The leg tube of a prosthesis grips the foot by this piece, which sits on top of an aluminium head. From the dome's top centre, the standard calls for a male pyramid 11 mm tall and 18.6 mm across its four flats where they would meet the top, the flats leaning in 15° towards the bottom. Four M8 set screws at 15 N m bear on them and are reset at each alignment; together they pull upward with 9.7 kN.

The receiver tilts 7° each way on the dome, a sphere of 25 mm radius centred 21.8 mm below the datum, with a flat land 24.5 mm across on top. Inside the head, a cross screw's thread begins 19.5 mm down. An M4 set screw from the rear, 13.4 mm down, reaches to 6 mm from the axis to stop rotation. Sweat and rain get in. We build 1,200 feet a year.

Set screws pressing with 9.4 kN each would dent aluminium flats, so the piece is cold-drawn 316, with a proof stress of at least 500 MPa and no heat treatment. It is turned from bar; flats and keyway are then milled.

An M18 × 1 stem holds it. Tightened to 18 kN, it keeps the collar seated against the 9.7 kN pull without a press fit stressing the head. The core at the half-round thread relief is 16 mm, so the preload gives 18,000 / 201 = 90 MPa there. The stem ends 15 mm down, 4.5 mm short of the cross screw's thread.

The 23.9 mm collar is sunk 3 mm and stands 0.4 mm proud. Its 0.7 mm bevel keeps the rim within 24.9 mm of the sphere's centre, so the receiver tilts over it. A 4.5 mm keyway, open at the stem's tip, takes the lock screw. For this the threads of stem and head must both be timed: each starts at a set angle, the stem's to its keyway and flats and the head's to its rear, so that the keyway faces the screw as the collar tightens. The round blank cuts off the pyramid's corners, which leaves it 20.3 mm across at the widest.

The model, in build123d:

```python
"""Pyramid."""

from math import radians, tan
from build123d import *

SHANK_X = 18.5
DOME_TOP = 171
SCREW_Z = (147.5, 109)
SCREW_D = 8
PYRAMID_H, PYRAMID_LEAN, PYRAMID_AF = 11, 15, 18.6  # across the flats, where they would meet the top
CROWN_R, CROWN_ROUND, NECK_R, NECK_BLEND = 10.8, 3, 8.7, 2
COLLAR_D, COLLAR_T, COLLAR_BEVEL = 24, 0.4, 0.7  # the bevelled rim lies inside the dome's sphere, so the receiver tilts freely over it
COLLAR_SUNK, COLLAR_PLAY, COLLAR_LEAD = 3, 0.1, 0.3  # the collar is drawn down on the floor of its recess
COLLAR_R = (COLLAR_D - COLLAR_PLAY) / 2
CROWN = [(0, PYRAMID_H), (CROWN_R, PYRAMID_H, CROWN_ROUND), (NECK_R, COLLAR_T, NECK_BLEND), (COLLAR_R - COLLAR_BEVEL, COLLAR_T)]
FLAT = [(PYRAMID_AF / 2, PYRAMID_H), (PYRAMID_AF / 2 - (PYRAMID_H - COLLAR_T) * tan(radians(PYRAMID_LEAN)), COLLAR_T, NECK_BLEND), (COLLAR_D, COLLAR_T)]
STEM_D = 18
STEM_LEAD = 0.7
STEM_CLEAR = 0.5
RELIEF_W = 2
SOCKET_WALL = SCREW_D / 2  # between the socket's floor and the upper screw's thread
SOCKET_DEPTH = DOME_TOP - SCREW_Z[0] - SCREW_D / 2 - SOCKET_WALL
STEM_L = SOCKET_DEPTH - STEM_CLEAR
STEM = [(COLLAR_R, COLLAR_LEAD - COLLAR_SUNK), (COLLAR_R - COLLAR_LEAD, -COLLAR_SUNK), (STEM_D / 2, -COLLAR_SUNK), (STEM_D / 2, STEM_LEAD - STEM_L), (STEM_D / 2 - STEM_LEAD, -STEM_L)]
LOCK_D = 4
LOCK_L = 12
LOCK_SUNK = 0.5
LOCK_CLEAR = 0.1
KEYWAY_W = 4.5
LOCK_Z = DOME_TOP - SOCKET_DEPTH + LOCK_CLEAR + LOCK_D / 2
KEYWAY_X = SHANK_X - LOCK_SUNK - LOCK_L


def rounded(corners):
    """Lines and arcs through a list of corners."""
    if len(corners) == 2:
        return Line(*corners)
    return FilletPolyline(*[c[:2] for c in corners], radius=[c[2] for c in corners[1:-1]])


with BuildPart() as pyramid:
    # Turned head, collar and stem; z = 0 is level with the dome's top
    with BuildSketch(Plane.XZ):
        with BuildLine():
            rounded(CROWN)
            Polyline(CROWN[-1], (COLLAR_R, 0), *STEM, (0, -STEM_L), CROWN[0])
        make_face()
        with Locations((STEM_D / 2, -COLLAR_SUNK - RELIEF_W / 2)):
            Circle(RELIEF_W / 2, mode=Mode.SUBTRACT)
    revolve(axis=Axis.Z)
    # Four leaning flats
    with BuildSketch(Plane.XZ):
        with BuildLine():
            rounded(FLAT)
            Polyline(FLAT[-1], (COLLAR_D, PYRAMID_H), FLAT[0])
        make_face()
    cut = extrude(amount=COLLAR_D, both=True, mode=Mode.PRIVATE)
    with PolarLocations(0, 4):
        add(cut, mode=Mode.SUBTRACT)
    # Keyway for the lock screw, open toward the stem's tip
    with BuildSketch(Plane.YZ.offset(KEYWAY_X)), Locations((0, LOCK_Z - DOME_TOP - KEYWAY_W / 2)):
        SlotCenterToCenter(KEYWAY_W, KEYWAY_W, rotation=90)
    extrude(amount=STEM_D, mode=Mode.SUBTRACT)

result = pyramid.part
```
